A powder hopper, 550 mm over its rolled rim, is closed from above by a round cover that stays on the machine. Sixty a year.

Datum is the auger's axis, with y toward the column. An 88 mm bearing housing passes through the centre. M6 screws pass at ±38/±38 mm and at ±42/220 mm. A feed tube, 171 mm outside with a 2 mm wall, stands at 0/−170 and leans 14 degrees forward. A level probe with an M32 thread goes through at −155/−152. A hoop of 552 mm inside diameter surrounds the cover and centres the hopper's rim.

At 160/30 the operator must look in and top up by hand, under a loose lid of 146 × 244 mm. Blades turn at least 20 mm below, so fingers must not reach them even with that lid off (ISO 13857). The hopper's weight is carried elsewhere. Food powder, wet washing in place.

Food powder and wet washing call for stainless, and the tube and hoop will be welded on, so it is 304. A flat 3 mm disc, 552 mm across, fills the hoop. The hopper's weight goes elsewhere, so the disc needs only stiffness for clamping and welding.

The hand opening is a grid cut into the disc itself, which nobody can leave off. ISO 13857 asks 20 mm of distance behind an 8 mm slot, and the blades keep that. There are 26 slots, 50 × 8 mm, in two columns of 13. At 13 mm pitch, 5 mm of metal stays between them. The field is 108 × 164 mm, well under the lid.

The centre hole is 88.5 mm, the probe's 32.5 mm and the screw holes 6.6 mm. The feed hole is 167 mm, the tube's inside, so its wall lands on metal. All are laser-cut in one go, and the cover is passivated after welding.

The part in CadQuery (millimetres):

```python
"""Hopper cover."""

import cadquery as cq

QUILL_BORE = 88
QUILL_BOLTS = [(x, y) for x in (-38, 38) for y in (-38, 38)]
LID_BOLTS = [(-42, 220), (42, 220)]
LID_T = 3
LID_R = 276
INLET_D = 171
INLET_WALL = 2
INLET_Y = -170
PORT_X = 160
PORT_Y = 30
GRID_SLOT, GRID_SLOT_L, GRID_PITCH, GRID_COUNT = 8, 50, (58, 13), (2, 13)  # fixed guard under the lid: ISO 13857 asks 20 mm behind 8 mm slots
PROBE_AT = (-155, -152)
PROBE_THREAD = 32
CLEAR = {3: 3.4, 4: 4.5, 5: 5.5, 6: 6.6, 8: 9, 10: 11, 12: 13.5}

cover = (
    cq.Workplane("XY")
    .circle(LID_R)
    .circle(QUILL_BORE / 2 + 0.25)
    .pushPoints(QUILL_BOLTS + LID_BOLTS)
    .circle(CLEAR[6] / 2)
    .pushPoints([(0, INLET_Y)])
    .circle(INLET_D / 2 - INLET_WALL)
    .pushPoints([PROBE_AT])
    .circle(PROBE_THREAD / 2 + 0.25)
    .center(PORT_X, PORT_Y)  # to look in and top up through; no finger reaches the blades
    .rarray(*GRID_PITCH, *GRID_COUNT)
    .slot2D(GRID_SLOT_L, GRID_SLOT)
    .extrude(LID_T)
)

result = cover
```
